- Sets how deeply a bevel gear meshes, by spacing its bearing sleeve from the gearbox elbow.
- Datum: the sleeve's axis and the elbow's seat face.
- Through the middle passes the sleeve's pilot, 73.98 mm.
- Six M5 screws pass through on an 84 mm circle, at 30° and every 60° from there.
- The smaller of the two sleeve flanges is 95.98 mm across, in a 96 mm bore.
- The gap is 1 mm nominal. Its true value is measured on each gearbox at assembly.
- It is clamped hard between flat faces and must not settle under reversing thrust of 1.8 kN.
- Two per gearbox, 1,000 a year, the same piece in both places.

Thickness is the only size that matters here, and it differs in every gearbox. I cut the ring by laser from hard spring strip thicker than needed, and grind it to the measured gap, 1 mm nominal. Hard strip grinds cleanly and does not settle under the screws.

One solid ring replaces a stack of thin foils, which would add faces that can trap dirt.

The bore is 74.4 mm, about 0.2 mm clear of the pilot all round, so the shim never takes over the centring. The outside is 95 mm: it supports nearly the whole flange, yet stays inside the smaller one. Six 5.5 mm holes let the screws through, so the shim is clamped right round each of them.

Laser cutting needs no tool, and its edges touch nothing that matters.

The model, in FreeCAD:

```python
"""Mesh shim."""

import FreeCAD as App
import Part
from FreeCAD import Vector
from math import cos, radians, sin

M5_CLEAR = 5.5
SLEEVE_SCREWS = (30, 90, 150, 210, 270, 330)
SLEEVE_CIRCLE = 84
MESH_SHIM = (74.4, 95, 1)  # bore, outside, thickness: ground to measure, it sets its bevel's mounting distance


def polar(r, angle):
    return r * cos(radians(angle)), r * sin(radians(angle))


def flat_ring(bore, outside, thickness, holes=()):
    ring = Part.makeCylinder(outside / 2, thickness)
    ring = ring.cut(Part.makeCylinder(bore / 2, thickness))
    for x, y in holes:
        ring = ring.cut(Part.makeCylinder(M5_CLEAR / 2, thickness, Vector(x, y, 0)))
    return ring


result = flat_ring(*MESH_SHIM, [polar(SLEEVE_CIRCLE / 2, a) for a in SLEEVE_SCREWS])
Part.show(result)
```
